- Links a finger slider to a filter rack in an ophthalmoscope: 3.5 mm of slider must give 7 mm of rack, the other way.
- Both have straight teeth of module 0.6, pressure angle 25 degrees, standing 0.48 mm above their pitch lines, with gaps that go 0.75 mm below them. The pitch lines face each other, 7.2 mm apart, with the slider below.
- It turns on a fixed 1.8 mm stub that stands 4.8 mm out of a wall.
- Measured from that wall, the rack's teeth lie from 0.1 to 1.5 mm and the slider's from 3.1 to 4.8 mm. The housing closes the front at about 4.9 mm.
- At most 4 N at the slider's teeth; end stops elsewhere take any shove.
- It should run without oil. 50,000 a year.

A ratio of two across a 7.2 mm gap fixes the pitch radii at 2.4 and 4.8 mm, which at module 0.6 means 8 and 16 teeth. The slider and the rack touch opposite sides of the gear, so they move in opposite directions.

Both steps are one acetal moulding, which runs dry on the stub. They're formed in the same mould half as the 1.9 mm bore, so they stay true to each other. The large step is 1.4 mm wide, as wide as the rack's teeth. The small step carries on to a total length of 4.6 mm to reach the slider, and leaves a little end play.

Eight teeth are few. At a 20 degree pressure angle their roots would be undercut much more deeply than at 25. The teeth are 0.04 mm thinner than half the pitch, so that moulding errors don't make the drive bind.

CAD program (CadQuery, mm):

```python
"""Stepped gear. The large step's end face is at z = 0, nominally 0.1 mm in front of the wall that carries the stub."""

from math import acos, cos, pi, radians, sin, tan
import cadquery as cq

THIN = 1.2
PLAY = 0.2
MODULE, PRESSURE, SMALL_TEETH, LARGE_TEETH, BACKLASH = 0.6, 25, 8, 16, 0.08
ADDENDUM, TIP_ROOM, PITCH = 0.8 * MODULE, 0.25 * MODULE, pi * MODULE
GEAR_W = 1.4
STUB_D = 1.9
SLIDER_T = 1.7
TOWER = 7.4
FRAME_Y = -5.5
SLIDER_Y = FRAME_Y - THIN - PLAY / 2


def gear_outline(teeth):
    """Involute teeth, one of them pointing along each axis."""
    r = MODULE * teeth / 2
    base, root, tip = r * cos(radians(PRESSURE)), r - ADDENDUM - TIP_ROOM, r + MODULE

    def polar(radius, angle):
        return radius * cos(angle), radius * sin(angle)

    def half_angle(radius):
        a, b = radians(PRESSURE), acos(min(base / radius, 1))
        return (PITCH - BACKLASH) / (4 * r) + tan(a) - a - tan(b) + b

    at_base, at_pitch, at_tip = (half_angle(radius) for radius in (base, r, tip))
    step = 2 * pi / teeth

    outline = cq.Workplane("XY").moveTo(*polar(root, -at_base))
    for i in range(teeth):
        mid = i * step
        outline = (
            outline.lineTo(*polar(base, mid - at_base))
            .threePointArc(polar(r, mid - at_pitch), polar(tip, mid - at_tip))
            .lineTo(*polar(tip, mid + at_tip))
            .threePointArc(polar(r, mid + at_pitch), polar(base, mid + at_base))
            .lineTo(*polar(root, mid + at_base))
            .threePointArc(polar(root, mid + step / 2), polar(root, mid + step - at_base))
        )
    return outline.close()


result = (
    gear_outline(LARGE_TEETH)
    .extrude(GEAR_W)
    .union(gear_outline(SMALL_TEETH).extrude(SLIDER_T - SLIDER_Y - TOWER / 2 - PLAY))
    .faces(">Z")
    .workplane(origin=(0, 0, 0))
    .hole(STUB_D)
)
```
